This part is both foot and fender: it covers the outer end of a quadcopter's arm, and the craft stands on four such ends with the arms' undersides 8 mm above the ground.

The arm is flat and 3.5 mm thick. With x along it from the craft's centre, its end runs through (70.5, 8), (73.5, 6.7), (78.5, 7.5), (87.5, -3.5), (85, -6.5), (77.5, -7) and (73.5, -6.3). The motor stands on top at x 72: base 15.5 mm across, and above that a spinning bell of 18.2 mm. Below are four screw heads, 3.5 mm across and 1.2 high, at 3.2 mm either way from the motor's centre. They must stay reachable.

It has to go on by hand and stay on through crashes, with no screw or glue. A hard landing puts 50 N on one foot. We need 1,000 a year for this hand of arm.

No screw and no glue means a stretched fit, so the guard is a TPU shoe, injection moulded. Its pocket is the arm's own outline made 0.1 mm smaller on every side. The arm narrows at x 73.5 and widens again beyond, and the guard's two wings bed in that waist, so it must stretch to come off.

Skins of 1.3 mm lie above and below the arm, with about 2 mm round the edge where it strikes. The upper skin is cut away within 9.1 mm of the motor's centre, which leaves room for the motor's base. The lower one is scalloped round the screw heads, so the motor can come off with the guard in place.

Under the tip a heel tapers to a sole of about 21 mm², 8 mm below the arm. A 50 N landing presses that with 50 / 21 = 2.4 MPa, which the TPU takes by squashing a little. The heel's flat back at x 78.5 is where the mould parts.

CAD program (build123d, mm):

```python
"""Arm guard A."""

import functools
import math
from build123d import *

WHEELBASE = 144
MOTOR_R = WHEELBASE / 2
ARM_T = 3.5
FOOT_H = 8  # floor to the arms' undersides
SHANK_FROM, SHANK_TO = (30, -1.75, 8), (58, -0.5, 7)  # x, centre line, width
ARM_ROOT = [(22, -7, 5), (11, -6, 1.5), (9, -1.8, 1.5), (11, 2.5, 1.5), (16.5, 4, 3)]
ARM_TIP = [(60, 3, 4), (67, 8, 3), (70.5, 8, 2), (73.5, 6.7, 1.5), (78.5, 7.5, 1.5), (87.5, -3.5, 1.5), (85, -6.5, 1.5),
           (77.5, -7, 2), (73.5, -6.3, 1.5), (67.5, -8, 3), (61, -4, 4)]
GUARD_PLAN = [(72.5, 8.5, 0.5), (75, 9.3, 2), (79.5, 9.3, 2), (89.5, -3, 2.5), (86.5, -8.5, 2.5), (81, -8.3, 3), (78, -9, 3), (72.5, -8, 0.5)]
GUARD_SCALLOP = [(70, 5.8, 0), (77, 5.8, 2), (78.7, 3.3, 2), (77, 0, 1.5), (78.7, -3.3, 2), (77, -5.5, 2), (70, -5.5, 0)]  # round the motor screws
GUARD_PARTING = 78.5  # the heel's back, where the mould parts
GUARD_HEEL = [(GUARD_PARTING, 7.5, 0), (88.8, -3.2, 2), (86, -7.8, 2), (GUARD_PARTING, -7.9, 0)]
GUARD_SOLE = [(GUARD_PARTING, 2.5, 0), (83.6, -2, 1.2), (82.4, -4.2, 1.2), (GUARD_PARTING, -4.3, 0)]
GUARD_SKIN = 1.2
GUARD_TIGHT = 0.1
BELL_D = 18.2
BASE_T = 2.5


def outline(points, plane=Plane.XY):
    """A face through corners (x, y, radius): straight sides, joined by arcs."""
    corners = []
    for before, (x, y, radius), after in zip(points[-1:] + points[:-1], points, points[1:] + points[:1]):
        at = Vector(x, y)
        back, on = (Vector(*before[:2]) - at).normalized(), (Vector(*after[:2]) - at).normalized()
        reach = radius / math.tan(math.radians(back.get_angle(on)) / 2)
        corners.append((at + back * reach, -back, at + on * reach))
    edges = [Edge.make_tangent_arc(start, way, end) for start, way, end in corners if (end - start).length > 1e-6]
    for (_, _, end), (start, way, _) in zip(corners, corners[1:] + corners[:1]):
        assert (start - end).dot(way) > 1e-6, f"the radii near {start} overlap"
        edges.append(Edge.make_line(end, start))
    face = Face(Wire(edges))
    return plane * (face if face.normal_at().Z > 0 else -face)


ARM_PLAN = [(SHANK_FROM[0], SHANK_FROM[1] - SHANK_FROM[2] / 2, 0), *ARM_ROOT, (SHANK_FROM[0], SHANK_FROM[1] + SHANK_FROM[2] / 2, 8),
            (SHANK_TO[0], SHANK_TO[1] + SHANK_TO[2] / 2, 0), *ARM_TIP, (SHANK_TO[0], SHANK_TO[1] - SHANK_TO[2] / 2, 0)]


@functools.cache
def guard_outside():
    with BuildPart() as shoe:
        extrude(outline(GUARD_PLAN, Plane.XY.offset(-GUARD_SKIN)), amount=ARM_T + 2 * GUARD_SKIN)
        chamfer(shoe.faces().sort_by(Axis.Z)[-1].edges(), 0.4)
        loft([outline(GUARD_HEEL, Plane.XY.offset(-GUARD_SKIN)), outline(GUARD_SOLE, Plane.XY.offset(-FOOT_H))])
    return shoe.part


@functools.cache
def make_arm_guard_a():
    """A shoe stretched over the arm's horn; its wings bed in the waist of the motor pad."""
    tip, shoe = offset(outline(ARM_PLAN), -GUARD_TIGHT), guard_outside()
    with BuildPart() as guard:
        add(shoe)
        extrude(Pos(0, 0, GUARD_TIGHT) * tip, amount=ARM_T - 2 * GUARD_TIGHT, mode=Mode.SUBTRACT)
        extrude(outline(GUARD_SCALLOP), amount=GUARD_SKIN, both=True, mode=Mode.SUBTRACT)
        with BuildSketch(Plane.XY.offset(ARM_T - GUARD_TIGHT)):  # room for the motor
            with Locations((MOTOR_R, 0)):
                Circle(BELL_D / 2)
                Rectangle(BASE_T * 4, BELL_D + 2)
        extrude(amount=2 * GUARD_SKIN, mode=Mode.SUBTRACT)
    return guard.part


result = make_arm_guard_a()
```
